A swivelling shaft under a motion platform's deck runs in two taper roller bearings. This part closes the rear of their housing and holds the bearings against the leg's push.

Datum: the housing's rear face, on the bore's axis.
- The bore is 55 mm. Inside it a loose ring, 52 mm in bore with 0.3 mm chamfers, ends 3.0 mm below the face. This part must always clamp that ring, whatever the tolerances.
- The shaft's end lies 2 mm below the face, with a 45 mm locknut round it.
- The housing has four M5 threads on a 67 mm circle.
- On one side a flat plate lies 46.8 mm from the axis at the face and closes in at 30°. The part must come off beneath it.
- Push: up to 17 kN.
- Grease enters here through an M6 flush nipple.
- 180 a year.

It is a round lid with a short spigot, so it is turned, in C45, then drilled and blackened.

The spigot is 3.5 mm long where the ring lies 3.0 deep. The rim therefore stands 0.5 mm off the housing, and the screws always press on the ring. The spigot touches the ring from 52.6 to 54 mm, and carries 17,000 / 114 = 149 MPa there. Each M5 screw takes 4.3 kN of the push, about half the proof load of class 8.8.

The slanting plate sets the outside. An 80 mm rim, 8 mm thick, can move 4.2 mm along the axis before it touches. The spigot is free after 3, and the cap then slides out sideways. The screw heads lie in counterbores, so they take none of that room.

A 54 mm boss adds 2 mm in the middle, where the M6 thread for the nipple goes through. Inside, the shaft's end clears the cap by 2.5 mm.

The part in FreeCAD (millimetres):

```python
"""Upper rear cap."""

import math
import FreeCAD as App
import Part
from FreeCAD import Vector

CLEAR = {4: 4.5, 5: 5.5, 6: 6.6, 8: 9, 10: 11, 16: 17.5}  # ISO 273 medium
COUNTERBORE = {5: (9.5, 5.5), 6: (11, 6.5), 8: (14, 8.5)}  # for ISO 4762 heads: across, deep
PILOT_PLAY = 0.04  # a spigot is this much under its bore
LEAD_IN = 0.5

back = 145
cap_d, cap_t = 80, 8
boss_d, boss_h = 54, 2
cap_pcd, cap_screw = 67, 5
ring = 14  # a loose ring lies between cup and rear cap, so that the cap is free after 3 and comes off under the deck pad
nut_at, recess = 132, 52
bearing_od, bearing_width, bearing_cup = 55, 17, 13  # ISO 355

CAP_SCREWS = 4
NIPPLE_THREAD = 6  # DIN 3405 A
CAP_GAP = 0.5  # a rear cap stands this far off its housing, so that it clamps cups and spacer whatever their tolerances


def bevelled(points):
    """An outline's corners; a third number chamfers that corner."""
    out = []
    for k, (x, y, *size) in enumerate(points):
        if not size:
            out.append((x, y))
            continue
        for other in (points[k - 1], points[(k + 1) % len(points)]):
            way = math.dist((x, y), other[:2])
            out.append((x + (other[0] - x) * size[0] / way, y + (other[1] - y) * size[0] / way))
    return out


def half_section(points):
    """The face of a turned piece, from (radius, z) corners."""
    corners = [Vector(x, 0, z) for x, z in bevelled(points)]
    return Part.Face(Part.makePolygon(corners + corners[:1]))


def on_circle(across, count, start=0):
    return [(across / 2 * math.cos(a), across / 2 * math.sin(a)) for a in (math.radians(start + 360 * k / count) for k in range(count))]


def counterbored(size, depth, at):
    """The cutter of a screw hole that runs along +z from its head's side."""
    across, deep = COUNTERBORE[size]
    return Part.makeCylinder(CLEAR[size] / 2, depth, at).fuse(Part.makeCylinder(across / 2, deep, at))


def rear_cap_profile():
    """z = 0 is the rim's inner face, 0.5 off the housing's, and z runs into the bore; the spigot clamps the loose ring, and the recess takes the shaft's end."""
    spigot = back + CAP_GAP - nut_at + bearing_width - bearing_cup - ring
    r = (bearing_od - PILOT_PLAY) / 2
    top = -cap_t - boss_h
    return [(0, top), (boss_d / 2, top, 1), (boss_d / 2, -cap_t), (cap_d / 2, -cap_t, 1), (cap_d / 2, 0), (r, 0),
            (r, spigot, LEAD_IN), (recess / 2, spigot), (recess / 2, 0), (0, 0)]


blank = half_section(rear_cap_profile()).revolve(Vector(0, 0, 0), Vector(0, 0, 1), 360)
holes = [counterbored(cap_screw, cap_t, Vector(x, y, -cap_t)) for x, y in on_circle(cap_pcd, CAP_SCREWS, 45)]
holes.append(Part.makeCylinder(NIPPLE_THREAD / 2, cap_t + boss_h + 2, Vector(0, 0, -cap_t - boss_h - 1)))

result = blank.cut(holes).removeSplitter()
Part.show(result)
```
